Needed: a shield over the hose fittings of an excavator's milling head, where stones drop from above. 100 a year.

Positions are from the head's upright axis, looking down, with the front as forward:

- Behind it is a rolled steel cover, 213 mm in outside radius.
- On each side stands a 15 mm steel plate, its inner face 150 mm from the centre plane. These side plates reach 262 mm forward. Their rear edges are welded to the cover, 151 mm forward at the inner face, and that weld must run past the shield.
- The fittings end 214 mm forward of the axis.
- The mounting plate's edge, at 265 mm, is the forward limit.

The shield also has to brace the side plates against knocks. It carries no cutting force, and lives in mud and water.

Stones and side knocks call for a stiff plate tied to all three neighbours. I use 15 mm S355, laser cut and welded in; at this volume a flat blank needs no tooling.

The plate is 300 mm wide to fill the space between the side plates. Its back edge follows the cover's 213 mm radius. The two rear corners are cut back to 165 mm forward, which leaves an opening about 14 mm deep where the side plates' own welds pass through.

The front edge is an arc, 262 mm forward in the middle and 238 mm at the sides. It covers the fittings everywhere, and its corners stay behind the front edges of the side plates, where they are protected.

A 5 mm bevel runs along the top of every welded edge, so the beads go into the plate. The free front edge stays square.

The model, in FreeCAD:

```python
"""Guard roof."""

import FreeCAD as App
import Part
from FreeCAD import Vector
from math import cos, radians

TUBE_D = 406
COVER_T = 10
GUARD_T = 15
GUARD_W = 300
GUARD_OUT = 262
CHEEK_LAND = 1
ROOF_END = 238
ROOF_NIP = 14
ROOF_BEVEL = 5
COVER_OUT = TUBE_D / 2 + COVER_T
CHEEK_BACK = COVER_OUT / cos(radians(45)) - GUARD_W / 2 - GUARD_T + CHEEK_LAND  # its bevel lies on the cover

back = -(CHEEK_BACK + GUARD_T - CHEEK_LAND + ROOF_NIP)

front_left = Vector(-GUARD_W / 2, -ROOF_END, 0)
front_right = Vector(GUARD_W / 2, -ROOF_END, 0)
back_right = Vector(GUARD_W / 2, back, 0)
back_left = Vector(-GUARD_W / 2, back, 0)

outline = Part.Wire([
    Part.Arc(front_left, Vector(0, -GUARD_OUT, 0), front_right).toShape(),
    Part.makeLine(front_right, back_right),
    Part.makeLine(back_right, back_left),
    Part.makeLine(back_left, front_left),
])
roof = Part.Face(outline).extrude(Vector(0, 0, GUARD_T))
roof = roof.cut(Part.makeCylinder(COVER_OUT, GUARD_T))

# all top edges but the outer arc
bevel_edges = [
    e for e in roof.Edges
    if e.CenterOfMass.z > GUARD_T - 0.01 and e.CenterOfMass.y > -ROOF_END
]
roof = roof.makeChamfer(ROOF_BEVEL, bevel_edges)  # for the weld

result = roof
Part.show(result)
```
